In a four-pole induction motor for a 30,000 rpm spindle, this part carries the magnetic flux and holds a cage of 4 mm round copper bars, which are brazed to a ring at each end while in place. It is shrunk onto a 40.04 mm steel shaft and passes 12.15 N·m into it, and it turns inside a stator with a 56 mm bore, 24 slots and 140 mm of active length, with a radial air gap of 0.3 mm. Output is 600 motors a year.

The 24 stator slots pass any point on the rotor's surface 24 × 500 = 12,000 times a second, and solid steel would heat up from the eddy currents. The core is therefore a stack of 0.2 mm electrical steel sheets. It takes 700 of them for 140 mm, or 420,000 a year, which pays for a stamping die. The sheets are interlocked, because a bonding varnish would not survive the brazing.

- **Outside:** 55.4 mm, which leaves the 0.3 mm gap.
- **Bars:** 22 holes of 4.04 mm on a 50.4 mm circle. With 22 bars against 24 slots, the teeth never all line up.
- **Bridge:** each hole is closed by 0.48 mm of steel, more than two sheet thicknesses, so it can be punched. It helps to hold the bar, which pulls outward with 0.113 × 0.0252 × 3,142² = 28,000 N per metre.
- **Bore:** 40 mm, 0.04 mm tight on the shaft. The torque is only 12.15 / 0.02 = 608 N round the seat.

CAD program (build123d, mm):

```python
"""Rotor core."""

from build123d import *

SLIP = 0.04
ROTOR_BORE = 40
CORE_L = 140
STATOR_BORE = 56
AIR_GAP = 0.3
BARS = 22
BAR_D = 4
BAR_CIRCLE = 50.4
ROTOR_D = STATOR_BORE - 2 * AIR_GAP
stock = 0

with BuildPart() as part:
    with BuildSketch():
        Circle(ROTOR_D / 2 + stock)
        Circle(ROTOR_BORE / 2 - stock, mode=Mode.SUBTRACT)
        with PolarLocations(BAR_CIRCLE / 2, BARS):
            Circle((BAR_D + SLIP) / 2, mode=Mode.SUBTRACT)
    extrude(amount=CORE_L)

result = part.part
```
